This housing of a latching mains switch holds four 0.8 mm brass terminals, guides a plunger and stops it under a 50 N press; 1,000,000 are needed a year, flame class V-0. From the centre of its underside, the terminals' tops lie at 4.5 mm, their tangs span 3.4 to 8.4 mm sideways and 1.6 to 5.2 mm forwards and back, and each carries a riveted contact 4.9 mm sideways and 3.1 mm forwards or back, its tail 2.1 mm across and 0.4 mm deep under the strip, and takes 80 N along its tab; the plunger's body is 5 x 6.2 mm with a cross-frame 14.6 x 1.5 mm, its foot stops at 1 mm, and a return spring of 2.3 mm bore stands there 0.5 mm behind centre. The lid, 18.6 x 12.4 mm, seats at 12.3 mm with lips inside 14.9 x 10.6 mm, its two side skirts have windows 1.9 x 2.4 mm with sills at 7.3 mm, and a spring leaf 0.08 mm thick, 4.16 mm wide and 6 mm tall stands upright against the front wall from 4.5 mm. Between this leaf and the plunger a latch hook of 0.5 mm wire hangs from the lid down to 6 mm, where its centre line swings 1.35 mm to each side; the front rim closes the lid's groove under its upper arm.

The terminals must not move under 80 N, so PA6-GF30 V0 is moulded round them. Below 6.2 mm the end walls are about 1.8 mm thick, to bury the tangs 0.9 mm deep; from there up to 11.1 mm they thin to 0.8 mm.

Four barriers, 0.9 mm thick, part the contact chambers from the middle and guide the plunger's body with 0.2 mm a side at the rim. The well goes down to a 1 mm floor, which is the plunger's stop. A pointed post, 2 mm across, finds the return spring.

The leaf's seat is a dovetail that narrows with the draft from 4.2 to 4.06 mm, so the leaf slides in and grips at its foot.

Each catch stands out 0.6 mm. Its underside starts 0.1 mm above the window's sill, so that the skirt can snap home. Four pockets from below, 2.4 mm deep, core out the thick floor and leave it closed under the contacts.

The part in CadQuery (millimetres):

```python
"""Base. Housing moulded round the terminals, with two contact chambers, a latch chamber between barriers, and a well for the plunger."""

from math import radians, tan
import cadquery as cq

DRAFT, PLAY, WALL = 0.5, 0.2, 0.9
SLOPE = tan(radians(DRAFT))
EDGE_R, CORNER_R, SMALL_R, BREAK_R = 0.4, 0.3, 0.2, 0.15
TAB_W, STRIP_T, TAB_FREE = 6.3, 0.8, 8
TAB_HOLE_D, TAB_HOLE_BACK = 1.8, 4.25
TAB_CLIP, TAB_LEAD, TAB_BEVEL = 1, 1.25, 0.25
TAB_PITCH, TAB_TIP_Y, TAB_Z, SHOULDER = 11.2, 15.5, 3.7, 0.5
TANG_X, TANG_END_Y, TANG_R, NECK_X, NECK_Y = (3.4, 8.4), 1.6, 1.4, 7, 5.2
POLE_X = 4.9
TIP_Y = 3.1
TIP_D, TIP_H, TIP_DOME, SHANK_D, TAIL_D, TAIL_H = 3, 0.5, 8, 1.5, 2.1, 0.4
BODY_L, BODY_W, RIM_Z = 18.6, 12.4, 12.3
WAIST_L, WAIST_Z, FLANGE_Z = 16.7, 6.2, 11.1
RECESS_DEPTH, RECESSES = 0.8, ((5.6, 2.7), (3.6, 3.8))
CATCH_W, CATCH_H, CATCH_LAND, CATCH_OUT = 1.7, 2.2, 0.9, 0.6
CATCH_PLAY = (0.1, 0.15)  # under its root and tip, so that the skirt snaps home; the return spring takes it up
ROOM_L, ROOM_W, FLOOR = 15.1, 10.8, 1
CHAMBER_W, BARRIER_T, WELL_L, TRENCH_W = 3.6, 0.9, 5.6, 2.2
SEAT_W, SEAT_LAND = 4.2, 0.2
POCKET_AT, POCKET, POCKET_H = (6, 3.65), (4.8, 3.3), 2.4
POST_Y, POST_D, POST_H, POST_NOSE = 0.5, 2, 5, 0.5
DECK_Z = 14
WINDOW_Z = 7.3
SLIDE_W = 6.2
SIDE_Y = BODY_W / 2
TAB_TOP = TAB_Z + STRIP_T
TAB_HOLE = (TAB_PITCH / 2, TAB_HOLE_BACK - TAB_TIP_Y)


def downward(z):
    return cq.Plane(origin=(0, 0, z), xDir=(1, 0, 0), normal=(0, 0, -1))


def rounded_rect(length, width):
    """A rectangle with its corners rounded by EDGE_R."""
    return cq.Sketch().rect(length, width).vertices().fillet(EDGE_R)


def inserts():
    """The four terminals with their riveted contacts, as they lie in the base."""
    terminal = make_terminal().translate((0, 0, TAB_Z + STRIP_T / 2))
    tip = make_contact_tip().translate((POLE_X, -TIP_Y, TAB_TOP))
    return terminal.union(tip).mirror("XZ", union=True).mirror("YZ", union=True)


def terminal_outline():
    """Corners (x, y, radius) of the front right terminal."""
    inner, outer = (TAB_PITCH - TAB_W) / 2, (TAB_PITCH + TAB_W) / 2
    left, right = TANG_X
    lead, root = TAB_LEAD - TAB_TIP_Y, TAB_FREE - TAB_TIP_Y
    return [(inner, lead, EDGE_R), (inner + TAB_CLIP, -TAB_TIP_Y, EDGE_R), (outer - TAB_CLIP, -TAB_TIP_Y, EDGE_R), (outer, lead, EDGE_R),
            (outer, root, SMALL_R), (outer + SHOULDER, root, SMALL_R), (outer + SHOULDER, -SIDE_Y, SMALL_R),
            (NECK_X, -SIDE_Y, CORNER_R), (NECK_X, -NECK_Y, CORNER_R), (right, -NECK_Y, SMALL_R), (right, -TANG_END_Y, EDGE_R),
            (left, -TANG_END_Y, TANG_R), (left, -SIDE_Y, CORNER_R), (inner, -SIDE_Y, SMALL_R)]


def make_terminal():
    """Tab with a tang that carries the fixed contact and is keyed in the base's side and end walls; turned over, it is the other hand."""
    corners = terminal_outline()
    terminal = (
        cq.Workplane(origin=(0, 0, -STRIP_T / 2))
        .polyline([corner[:2] for corner in corners]).close()
        .extrude(STRIP_T)
    )
    for x, y, radius in corners:
        terminal = terminal.edges(cq.selectors.NearestToPointSelector((x, y, 0))).fillet(radius)
    hole = cq.Workplane(origin=(0, 0, -STRIP_T)).pushPoints([TAB_HOLE]).circle(TAB_HOLE_D / 2).extrude(2 * STRIP_T)
    bevels = (
        cq.Workplane("YZ", origin=(0, -TAB_TIP_Y, STRIP_T / 2))
        .polyline([(0, 0), (0, -TAB_BEVEL), (TAB_LEAD, 0)]).close()
        .extrude(BODY_L)
        .mirror("XY", union=True)
    )
    return terminal.cut(hole).cut(bevels)


def make_contact_tip():
    """Domed contact rivet, headed over behind the strip"""
    dome = (
        cq.Workplane().circle(TIP_D / 2).extrude(2 * TIP_H)
        .intersect(cq.Workplane(origin=(0, 0, TIP_H - TIP_DOME)).sphere(TIP_DOME))
    )
    return (
        cq.Workplane(origin=(0, 0, -STRIP_T - TAIL_H))
        .circle(TAIL_D / 2).extrude(TAIL_H)
        .faces("<Z").edges().fillet(SMALL_R)
        .faces(">Z").workplane().circle(SHANK_D / 2).extrude(STRIP_T)
        .union(dome)
    )


# Front half: foot, waist and flange, drafted towards the front
foot = cq.Workplane("XZ").placeSketch(rounded_rect(BODY_L, 2 * WAIST_Z)).extrude(SIDE_Y, taper=DRAFT)
waist = cq.Workplane("XZ").rect(WAIST_L, 2 * RIM_Z).extrude(SIDE_Y, taper=DRAFT)
flange = (
    cq.Workplane("XZ")
    .center(0, (FLANGE_Z + DECK_Z) / 2)
    .rect(BODY_L, DECK_Z - FLANGE_Z)
    .extrude(SIDE_Y, taper=DRAFT)
)
base = (
    foot.union(waist).union(flange)
    .intersect(cq.Workplane().box(2 * BODY_L, 2 * BODY_W, RIM_Z, centered=(True, True, False)))
)
base = (
    base.faces("<Y").edges()
    .filter(lambda edge: FLOOR < edge.Center().z < RIM_Z - PLAY)
    .fillet(CORNER_R)
)

wide, tall = [
    cq.Workplane("XZ", origin=(0, -SIDE_Y, 0)).rect(width, 2 * height).extrude(-RECESS_DEPTH)
    for width, height in RECESSES
]
base = base.cut(wide.union(tall).edges("|Y").fillet(SMALL_R))

catch = (
    cq.Workplane("YZ", origin=(-CATCH_W / 2, -SIDE_Y, WINDOW_Z))
    .polyline([(0, CATCH_PLAY[0]), (0, CATCH_H), (-CATCH_OUT, CATCH_LAND), (-CATCH_OUT, CATCH_PLAY[1])]).close()
    .extrude(CATCH_W)
    .edges(cq.selectors.NearestToPointSelector((0, -SIDE_Y - CATCH_OUT, WINDOW_Z + CATCH_LAND)))
    .fillet(CATCH_H)
)
base = base.union(catch).mirror("XZ", union=True)  # the back is like the front

# Contact chambers, parted by four barriers that also guide the plunger; a dovetail between the front two seats the leaf
guide_y, lean = SLIDE_W / 2 + PLAY, (RIM_Z - TAB_TOP) * SLOPE
barriers = (
    cq.Workplane(origin=(0, 0, TAB_TOP))
    .rarray(CHAMBER_W + BARRIER_T, guide_y + SIDE_Y, 2, 2)
    .rect(BARRIER_T + 2 * lean, SIDE_Y - guide_y + 2 * lean)
    .extrude(RIM_Z - TAB_TOP, taper=DRAFT)
)
land_y = ROOM_W / 2 - SEAT_LAND
seat = (
    cq.Workplane(downward(RIM_Z))
    .polyline([(SEAT_W / 2, SIDE_Y), (SEAT_W / 2, land_y), (0, land_y - SEAT_W / 2), (-SEAT_W / 2, land_y), (-SEAT_W / 2, SIDE_Y)]).close()
    .extrude(RIM_Z - TAB_TOP, taper=DRAFT)
)
room = (
    cq.Workplane(downward(RIM_Z))
    .placeSketch(rounded_rect(ROOM_L, ROOM_W))
    .extrude(RIM_Z - TAB_TOP, taper=DRAFT)
    .cut(barriers.cut(seat))
)
base = base.cut(room)

# The plunger's well, trenches for its frames and a pointed post for the return spring
for length, width in (
    (WELL_L, 2 * (guide_y - lean)),
    (CHAMBER_W - 2 * lean, ROOM_W - 2 * WALL),
    (ROOM_L - 2 * lean, TRENCH_W),
):
    base = base.cut(cq.Workplane(downward(TAB_TOP)).rect(length, width).extrude(TAB_TOP - FLOOR, taper=DRAFT))
post = cq.Solid.makeCone(POST_D / 2, POST_D / 2 - BREAK_R, POST_H, cq.Vector(0, POST_Y, FLOOR), cq.Vector(0, 0, 1))
base = base.union(cq.Workplane(obj=post).faces(">Z").edges().chamfer(POST_NOSE))

# Cored from below; the floor stays closed under the contacts
pockets = (
    cq.Workplane(origin=(*POCKET_AT, 0))
    .placeSketch(rounded_rect(*POCKET))
    .extrude(POCKET_H, taper=DRAFT)
    .mirror("XZ", union=True)
    .mirror("YZ", union=True)
)
base = base.cut(pockets).cut(inserts())

result = base
```
